The rocker carries a brush head and a probe on a drone's inspection arm, and swings from -11° to +38°. Datum is the swing axis, y back, z up, in mm, at 0°.

- Hub on the far face: pilot 15 across and 1.2 long, then a bearing flange 13.6 across and 0.8 thick; four M2 threads on a 20 circle.
- Stop pin, 3 mm: radius 19, at -29°.
- Brush head: hinge at (-16.5, 12), M3. It rests on a 7.6 mm round lug at (-20.5, 21). Its 49 mm drum, centred at (-48.5, 4), must stop after 6°.
- Probe guide block on the far face at (-45.4, -57.1), turned 11°, two M2 threads 8 apart and 1.5 deep. Its 3 mm stop pin: (-30.7, -54.2). Its spring seat: two M2 screws at (-38.8, -51.7) and (-37.8, -56.6).
- A beam crosses at y 1.5 to 7, z -27 to -19, and slides 16 forward and 15 back.
- The arm plate is 1.5 mm from the near face.
- Three hexagon posts, 5 across flats, stand on the arm plate and cross the rocker's plane at (14, -45.5), (54, 9) and (67, -49.5). The electronics box, also fixed to the arm plate, has its corner cut back for the rocker along a line from (39, 19) to (43.8, 13). The rocker must clear them all through its swing.

Worst load: 20 N sideways at (-75.5, -38.5). Quantity: 60 a year.

The beam crosses between the hub and the probe, so the plate has to go round it. That makes a C, open to the front.

I cut it from 3 mm 6061-T6 by laser. Sheet gives the outline without tooling, and the metal takes M2 and M3 threads directly. The narrowest strip, behind the beam, is 13 mm wide. The side load twists it with 20 N × 110 mm = 2.2 N m, about 65 MPa in shear.

- A recess 15 mm across and 2.05 mm deep centres the hub's pilot and shuts in the bearing's flange with 0.05 mm of play. An 11 mm bore goes on through.
- Hub screws are countersunk, because the arm plate passes 1.5 mm away. Guide screws are countersunk and sit 0.3 mm below the face, so an M2 x 4 reaches 1.3 mm into the block's threads and doesn't bottom.
- Pin holes are reamed to 2.98 mm for a press fit.
- Two noses of 2 mm radius on the outline are the stops of the brush head, so they need no extra pieces.

The model, in build123d:

```python
"""Rocker. Its origin is the swing axis on the far face: X runs back, Y up and Z to the near face.

The constants are (y, z) from a point 74 in front of the axis and 81 below it, so the axis is PIVOT.
Only FLANGE_HOLES start from the axis itself, and the probe guide's points run along and across the guide from GIMBAL.
"""

import math
from build123d import *

def polar(radius, angle, about=(0, 0)):
    return (about[0] + radius * math.cos(math.radians(angle)), about[1] + radius * math.sin(math.radians(angle)))


def turned(point, angle, about=(0, 0)):
    """A point of a frame that stands at about and is turned by angle."""
    return polar(point[1], angle + 90, polar(point[0], angle, about))


def seen_from(origin, point):
    return (point[0] - origin[0], point[1] - origin[1])


CLEAR = {2: 2.4, 2.5: 2.9, 3: 3.4}  # ISO 273 medium
CSK_M2 = 4.5  # ISO 10642 head
PLATE_T = 3
PIVOT, SWING = (74, 81), (-11, 38)  # from measuring, which the servo holds against the stop pin, to the end of the brushing sweep
STOP_R = 19
STOP_ANGLE = -29
STOP_D = 3
STOP_TIGHT = 0.02
BEARING_LIP = 0.8
PILOT_D = 15
PILOT_L = 1.2
LIP_PLAY = 0.05
ROCKER_BORE = 11
RECESS_DEEP = PILOT_L + BEARING_LIP + LIP_PLAY
FLANGE_HOLES = [polar(10, a) for a in range(45, 360, 90)]
PROBE_GUIDE = dict(rail=(22, 5, 3.6), screws=2, head=(3.6, 0.8), block=(16, 12, 6), holes=[(0, -4), (0, 4)], tapped=1.5)
BRUSH_AT = (25.5, 85)
GUARD_R = 24.5
HINGE_AT = (57.5, 93)
FLOAT = 6
SPOOL_LUG_R = 3.8
NOSE_R = 2
NOSE_ANGLE = -12


def swung(point, angle, about=PIVOT):
    return turned(seen_from(about, point), angle, about)


SPOOL_FRONT = (53.5, 102)
GIMBAL = (-1.5, 42.5)
SLIDE_ANGLE = -SWING[0]
GIVE = 5
PROBE_BLOCK_AT, PROBE_RAIL_AT, BLOCK_SINK = (26, -24), (23.5, -24), 0.3
FORK_STOP = (PROBE_RAIL_AT[0] + PROBE_GUIDE["rail"][0] / 2 + GIVE + STOP_D / 2, PROBE_RAIL_AT[1])
SEAT_SCREWS = [(33.5, -20), (33.5, -25)]
ROCKER_TIP = (21, -16.5, -31.5)


def on_guide(point):
    return turned(point, SLIDE_ANGLE, GIMBAL)


STOP_PIN = polar(STOP_R, STOP_ANGLE, PIVOT)
REST_NOSE = (SPOOL_FRONT[0] + SPOOL_LUG_R + NOSE_R, SPOOL_FRONT[1])  # the brush head rests on this one and floats to the other
FLOAT_NOSE = swung(polar(GUARD_R + NOSE_R, NOSE_ANGLE, BRUSH_AT), FLOAT, HINGE_AT)
ROCKER_OUTLINE = [(*on_guide((37, ROCKER_TIP[1])), 2), (*on_guide(ROCKER_TIP[:2]), 1.5), (*on_guide(ROCKER_TIP[::2]), 3),
                  (42, 18, 8), (74, 3, 45), (106, 12, 35),
                  (120, 38, 20), (115.5, 58, 30), (115.5, 78, 10), (79, 94, 14), (62, 97.5, 4), (52.5, 97, 4), (54, 79, 2), (68, 66.5, 12), (102.5, 69, 2), (102.5, 31, 5),
                  (78, 25, 55), (55, 31, 20), (43, 31.5, 5)]
ROCKER_HOLE, ROCKER_HOLE_D = (60.5, 22), 2.5
ON_BASE = (Align.CENTER, Align.CENTER, Align.MIN)


def rounded_outline(corners, origin=(0, 0)):
    """A polygon with its own radius at each corner."""
    with BuildSketch() as outline:
        with BuildLine():
            FilletPolyline(*(seen_from(origin, c) for c in corners), radius=[c[2] for c in corners], close=True)
        make_face()
    return outline.sketch


def drilled_plate(profile, holes, thickness=PLATE_T):
    """A cut plate with its tapped, reamed, plain and countersunk holes; the last are (centre, head, depth of the head's top)."""
    with BuildPart() as plate:
        extrude(profile, thickness)
        for centre, d in (hole for kind in ("tapped", "reamed", "plain") for hole in holes.get(kind, [])):
            with Locations(centre):
                Hole(d / 2)
        for centre, head, sink in holes.get("countersunk", []):
            with Locations((*centre, thickness)):
                CounterSinkHole(CLEAR[2] / 2, head / 2 + sink, counter_sink_angle=90)
    return plate.part


def rocker_holes():
    tapped = [(HINGE_AT, 3), *((on_guide(p), 2) for p in SEAT_SCREWS)]
    reamed = [(STOP_PIN, STOP_D - STOP_TIGHT), (on_guide(FORK_STOP), STOP_D - STOP_TIGHT)]
    block = [seen_from(PIVOT, on_guide(turned(p, 0, PROBE_BLOCK_AT))) for p in PROBE_GUIDE["holes"]]
    return {"tapped": [(seen_from(PIVOT, p), d) for p, d in tapped], "reamed": [(seen_from(PIVOT, p), d) for p, d in reamed],
            "plain": [(seen_from(PIVOT, ROCKER_HOLE), ROCKER_HOLE_D)],
            "countersunk": [*((p, CSK_M2, 0) for p in FLANGE_HOLES), *((p, CSK_M2, BLOCK_SINK) for p in block)]}


def rocker_profile():
    with BuildSketch() as profile:
        add(rounded_outline(ROCKER_OUTLINE, PIVOT))
        for nose, way in ((REST_NOSE, -70), (FLOAT_NOSE, 20)):
            SlotCenterPoint(seen_from(PIVOT, polar(4, way, nose)), seen_from(PIVOT, nose), 2 * NOSE_R)
        Circle(ROCKER_BORE / 2, mode=Mode.SUBTRACT)
    return profile.sketch


with BuildPart() as rocker:
    add(drilled_plate(rocker_profile(), rocker_holes()))
    Cylinder(PILOT_D / 2, RECESS_DEEP, align=ON_BASE, mode=Mode.SUBTRACT)  # recess for the hub's pilot

result = rocker.part
```
